Two forearms of a drawing toy meet at the pen. This part is their common pivot, and the marker stands in it. Datum: the pen's axis, z = 0 at the underside of the lower forearm.

The lower forearm's ring is 18.4 mm across, with a bore of 14.54 mm at z = 0 that narrows slightly to z = 7.92; it must turn freely. The upper forearm must be fixed to your part. Its bore runs from z = 8 to 23.92, 13.2 mm at both ends and 13.05 mm in the middle. Above it there is room up to z = 27.1 and 17 mm across. Your part goes in from below, through both. Both forearms are ABS, and the running faces are greased at assembly.

The marker drops in from above by hand. Its barrel is 10 mm across down to z = −2.5, then a 7 mm neck leads to the nib at z = −32.5. It must stand upright and never sink lower. Expect 5 N on the marker. 100,000 a year.

One hollow ABS moulding does both jobs, so the pen stands exactly on the pivot.

A flange 18.4 mm across carries the lower forearm from below. Above it a journal of 14.4 mm, tapered with the ring's bore, leaves 0.14 mm of play. At z = 8 it steps in to 13 mm. The upper forearm rests on that step, which leaves the ring 0.08 mm of end play.

Two tongues with square barbs lock above the upper forearm. The barbs are 14.1 mm across, so they pass the lower ring but must spring in by 0.52 mm for the upper bore. Bending over 10 mm with a wall of about 1.2 mm, that strains them by some 1 %. Solvent cement in the upper bore takes out the remaining play.

Inside, three ribs guide the barrel with 0.05 mm on each side over 12 mm. A shoulder at z = −2.5 stops the marker. Below the flange, a slimmer nose surrounds the neck down to z = −18.

The part in build123d (millimetres):

```python
"""Pen sleeve. The hollow pivot of both forearms. Square barbs lock it in the upper one, where it is also cemented; z = 0 is the top of its flange."""

from math import radians, tan
from build123d import *

CORE_DRAFT = 0.6
PIN_DRAFT = 0.55
END_PLAY = 0.08
ARM_Z, LEVEL = 40.5, 8
LINK_H = LEVEL - END_PLAY
RING_D = 18.4
SLEEVE_JOURNAL_D, SLEEVE_D, SLEEVE_BARB, TONGUE_W, TONGUE_L = 14.4, 13, 0.55, 4.4, 13
SLEEVE_FLANGE_H, NOSE_D, NOSE_Z = 3.8, 10.8, 14.5
MARKER_D = 10
MARKER_SHOULDER = 30
MARKER_NECK_D = 7
LEFT_Z, RIGHT_Z = ARM_Z - LEVEL, ARM_Z + LEVEL
SLEEVE_Z, SLEEVE_TOP = LEFT_Z, RIGHT_Z + LINK_H + 3
ON_FLOOR = (Align.CENTER, Align.CENTER, Align.MIN)


def post(places, d, root, tip, mode=Mode.ADD, draft=CORE_DRAFT):
    """Round bosses, or cored holes, d across at the tip and drafted toward the root."""
    wide = d + 2 * abs(tip - root) * tan(radians(draft))
    with Locations([(x, y, min(root, tip)) for x, y in places]):
        Cone(*((wide / 2, d / 2) if tip > root else (d / 2, wide / 2)), abs(tip - root), align=ON_FLOOR, mode=mode)


def turned(*profile):
    """A body of revolution about z, from (radius, z) corners."""
    with BuildPart() as body:
        with BuildSketch(Plane.XZ):
            Polygon(*profile, align=None)
        revolve(axis=Axis.Z)
    return body.part


def sleeve_bore():
    """The room for the marker, with three ribs that guide its barrel and a shoulder for the tip's lowest height."""
    seat, top = MARKER_SHOULDER - SLEEVE_Z, SLEEVE_TOP - SLEEVE_Z
    with BuildPart() as bore:
        post([(0, 0)], MARKER_D + 0.3, top, seat)
        with BuildSketch(Plane.XZ):
            Polygon((MARKER_D / 2 + 0.05, seat), (MARKER_D, seat), (MARKER_D, seat + 16), (MARKER_D / 2 + 0.4, seat + 16), (MARKER_D / 2 + 0.05, seat + 12), align=None)
        guide = extrude(amount=0.6, both=True, mode=Mode.PRIVATE)
        add([guide.rotate(Axis.Z, 90 + 120 * k) for k in range(3)], mode=Mode.SUBTRACT)
        post([(0, 0)], MARKER_NECK_D + 0.4, seat, NOSE_Z - SLEEVE_Z)
    return bore.part


r, catch = SLEEVE_D / 2, RIGHT_Z + LINK_H + END_PLAY - SLEEVE_Z
top, low = SLEEVE_TOP - SLEEVE_Z, NOSE_Z - SLEEVE_Z
journal, shoulder, bore = SLEEVE_JOURNAL_D / 2, ARM_Z - SLEEVE_Z, sleeve_bore()
with BuildPart() as sleeve:
    add(turned((0, catch), (r + SLEEVE_BARB, catch), (r + SLEEVE_BARB, catch + 0.6), (r - 0.3, top), (0, top)))
    Box(2 * SLEEVE_D, TONGUE_W, 4 * top, mode=Mode.INTERSECT)
    add(turned((0, low), (NOSE_D / 2 - 0.5, low), (NOSE_D / 2, low + 0.5), (NOSE_D / 2, -SLEEVE_FLANGE_H - 0.1), (RING_D / 2 - 0.4, -SLEEVE_FLANGE_H),
               (RING_D / 2, 0.4 - SLEEVE_FLANGE_H), (RING_D / 2, 0), (journal, 0), (journal - shoulder * tan(radians(PIN_DRAFT)), shoulder),
               (r, shoulder), (r, top - 1), (r - 0.4, top), (0, top)))
    add(bore, mode=Mode.SUBTRACT)
    with Locations([(0, side * (TONGUE_W + 1.1) / 2, top - TONGUE_L) for side in (1, -1)]):
        Box(2 * SLEEVE_D, 1.1, TONGUE_L, align=ON_FLOOR, mode=Mode.SUBTRACT)

result = sleeve.part
```
